- Base of a steered wheel module: it hangs under a vehicle's arm and holds the steering bearing, motor and encoder.
- Datum: steering axis, and the top face of the bearing's standing ring.
- Bearing: 165 mm across, ten M5 screws from below on 148 mm. Its inner ring, up to 124 mm, turns.
- On that ring turns a 110 mm disc, 6.35 mm thick from the datum up. Its nose is 24° wide, reaches a 60.5 mm radius and points to −x when the wheel is straight. Steering works over ±100° and must stop at ±103°, against 140 N m.
- Motor on top at x = 98: pilot 40 mm, four M5 on a 60 mm square. Encoder on top at x = −98: pilot 20 mm, two M4 at y = ±22.
- Arm's seat at 9.7 mm up: M10 screws from above at x = −78 and 118, y = ±54; 6 mm dowels at x = 80, y = ±54.
- It goes in through an opening 374 × 188 mm.
- Wheel load up to 3,800 N. 240 a year.

One flat plate can hold all the neighbours, so it is 12.7 mm S355, 264 × 176 mm, laser cut. The M10 threads for the arm use its full thickness.

The gears and encoder depend on their distance from the steering axis. So the bearing's recess, 165.05 mm wide and 3 mm deep, and both pilot bores are finished in one set-up. A shallow relief inside the recess keeps the plate 1 mm off the turning ring.

The opening in the middle is also the steering's stop. Over 230° it has a radius of 67 mm and lets the nose pass. Over the rest it has 56.5 mm, and the two steps between them meet the nose at 103°. The nose bears on 4 mm of width and 5.35 mm of height: 140 / 0.0585 = 2.4 kN gives 112 MPa, well under the yield of S355. No separate stop has to be fitted or set.

The part in build123d (millimetres):

```python
"""Carrier. z = 0 is its underside, 3 below the top face of the bearing's standing ring; the steering axis is z."""

import math
from build123d import *

SLAB = 12.7
SLIP = 0.05
STEER_STOP = 103
MODULE = 2
RING_TEETH = 80
PINION_TEETH = 18
PINION_X = MODULE * (RING_TEETH + PINION_TEETH) / 2
ANGLE_PILOT = (20, 10)
ANGLE_SCREWS = 44
SLEW_OD = 165
SLEW_TRACK = 124
SLEW_PCO = 148
SLEW_N = 10
CARRIER_X, CARRIER_W, CARRIER_RECESS, CARRIER_HOLE = (-122, 142), 176, 3, 134
CARRIER_BOLT_X, CARRIER_BOLT_Y, CARRIER_DOWEL_X = (-78, 118), 54, 80
CABLE_PLATE_D = 110
NOSE_ANGLE = 12
NOSE_GAP = 1.5
ACTUATOR_PILOT = 40
ACTUATOR_SCREWS = 60
UP = (Align.CENTER, Align.CENTER, Align.MIN)
SIGNS = (-1, 1)  # the right and the left side


def polar(d, angles, z=0):
    return [Pos(d / 2 * math.cos(math.radians(a)), d / 2 * math.sin(math.radians(a)), z) for a in angles]


def spaced(count, first=0):
    return [first + k * 360 / count for k in range(count)]


def grid(size, z=0):
    return [Pos(sx * size[0] / 2, sy * size[1] / 2, z) for sx, sy in ((1, -1), (-1, -1), (-1, 1), (1, 1))]


def pair(distance, z=0):
    return [Pos(s * distance / 2, 0, z) for s in (-1, 1)]


def within(frames, spots):
    return [frame * spot for frame in frames for spot in spots]


CARRIER_BOLTS = [Pos(x, s * CARRIER_BOLT_Y) for x in CARRIER_BOLT_X for s in SIGNS]
CARRIER_DOWELS = [Pos(CARRIER_DOWEL_X, s * CARRIER_BOLT_Y) for s in SIGNS]
ANGLE_AT = Pos(-PINION_X, 0) * Rot(0, 0, 90)


def sector(radius, half_angle):
    """A slice of a disc about +x."""
    with BuildSketch() as piece:
        with BuildLine():
            arc = CenterArc((0, 0), radius, -half_angle, 2 * half_angle)
            Polyline(arc @ 1, (0, 0), arc @ 0)
        make_face()
    return piece.sketch


with BuildPart() as carrier:
    with BuildSketch():
        with Locations((CARRIER_X[0], 0)):
            RectangleRounded(CARRIER_X[1] - CARRIER_X[0], CARRIER_W, 12, align=(Align.MIN, Align.CENTER))
        Circle(CABLE_PLATE_D / 2 + NOSE_GAP, mode=Mode.SUBTRACT)
        add(sector(CARRIER_HOLE / 2, STEER_STOP + NOSE_ANGLE), rotation=180, mode=Mode.SUBTRACT)  # its two ends are the steering's stops
    extrude(amount=SLAB)
    Cylinder((SLEW_OD + SLIP) / 2, CARRIER_RECESS, align=UP, mode=Mode.SUBTRACT)
    chamfer(carrier.faces().sort_by(Axis.Z)[0].inner_wires()[0].edges(), 0.5)
    Cylinder(SLEW_TRACK / 2 + 2, CARRIER_RECESS + 1, align=UP, mode=Mode.SUBTRACT)  # clear of the turning ring
    with Locations((PINION_X, 0)):
        Hole((ACTUATOR_PILOT + SLIP) / 2)
    with Locations(ANGLE_AT):
        Hole((ANGLE_PILOT[0] + SLIP) / 2)
        with Locations(*pair(ANGLE_SCREWS)):
            Hole(4 / 2)
    for d, spots in ((5, polar(SLEW_PCO, spaced(SLEW_N, 18)) + within([Pos(PINION_X, 0)], grid((ACTUATOR_SCREWS, ACTUATOR_SCREWS)))), (10, CARRIER_BOLTS), (5.98, CARRIER_DOWELS)):
        with Locations(*spots):
            Hole(d / 2)

result = carrier.part
```
